A barn robot needs a floor plate behind its drive axle, 200 a year. Its underside is 50 mm above the ground. Measured rearward from the machine's centre, the axle is at 160 mm, and everything from 94 to 226 mm must stay open so that gearmotors can be lifted in. Two 12.7 mm side plates, centred 293.7 mm either side of the middle, each put a 60 mm tab into it at 310 mm, and a bulkhead stands on it from 335 to 344.5 mm. Tyres 250 mm in diameter have their inner faces 310 mm from the middle. Underneath, it holds a skid by two M8 screws 80 mm apart at 470 mm, and a guide sensor by two M6 screws 190 mm apart at 370 mm, whose 20 mm cable coupling must pass upward at its middle. If a hump lifts the drive wheels, the skid pushes up with 2.8 kN. The underside meets wet feed.

The skid's push is the load that counts. It acts 125 mm behind the bulkhead, which makes 350 N m. In 12.7 mm S235 a strip only 250 mm wide would carry that at 52 MPa, and the plate is 630 mm wide there. The thickness also gives the M8 and M6 screws full threads, so no nuts are needed on top.

It is laser-cut, tapped, welded into the chassis and powder-coated. The front edge lies at 226 mm and leaves the motor bay open. From there the sides widen from 300 to 315 mm off the middle, because a straight edge at 315 would touch the tyres. Behind the side plates the outline narrows to 160 mm at its rear end. The two slots have 0.5 mm of play on the side plates' tabs. A 24 mm hole lets the sensor's coupling through, so its cable can be unplugged from above.

The part in CadQuery (millimetres):

```python
"""Rear floor. Its underside is z = 0, 50 above the ground; y runs rearward from the machine's centre."""

import math
import cadquery as cq

THICK_PLATE = 12.7
SIDE_X = 300  # outer face of a side plate
REAR_Y = 360
TAIL_Y = 510
BAY = 132  # open motor bay between the two floors
LEDGE = 15
TAB_L = 60
TAB_PLAY = 0.5
REAR_TAB = 310
SKID = (120, 63.5, 15)
SKID_Y = 470
SKID_SCREWS = 80
SENSOR_SCREWS = 190
SENSOR_AT = [(0, -305), (0, 370)]  # one leads in each direction of travel
SENSOR_WAY = 24
AXLE_Y = 160


def pair(pitch, x=0, y=0, turn=0):
    """Two places about x, y, on a line at that angle."""
    return [(x + u, y + v) for u, v in circle(pitch / 2, 2, turn)]


def circle(radius, count, first=0):
    """Places evenly spaced on a circle."""
    return [polar(radius, first + k * 360 / count) for k in range(count)]


def polar(radius, angle):
    return radius * math.cos(math.radians(angle)), radius * math.sin(math.radians(angle))


def symmetric(half):
    """A whole outline from its half on +x."""
    return half + [(-x, y) for x, y in reversed(half)]


SKID_HOLES = pair(SKID_SCREWS, 0, SKID_Y)
SENSOR_HOLES = [pair(SENSOR_SCREWS, *at) for at in SENSOR_AT]
SLOT_ACROSS, SLOT_ALONG = THICK_PLATE + TAB_PLAY, TAB_L + TAB_PLAY
SIDE_MIDDLE = SIDE_X - THICK_PLATE / 2

front, edge = AXLE_Y + BAY / 2, SIDE_X + LEDGE
plate = (
    cq.Workplane("XY")
    .polyline(symmetric([(SIDE_X, front), (edge, front + 80), (edge, REAR_Y + LEDGE), (SKID[0] / 2 + 20, TAIL_Y)]))
    .close()
    .pushPoints(pair(2 * SIDE_MIDDLE, 0, REAR_TAB))
    .rect(SLOT_ACROSS, SLOT_ALONG)
    .extrude(THICK_PLATE)
)
for places, d in ((SKID_HOLES, 8), (SENSOR_HOLES[1], 6), (SENSOR_AT[1:], SENSOR_WAY)):
    plate = plate.faces(">Z").workplane(origin=(0, 0, 0)).pushPoints(places).hole(d)

result = plate
```
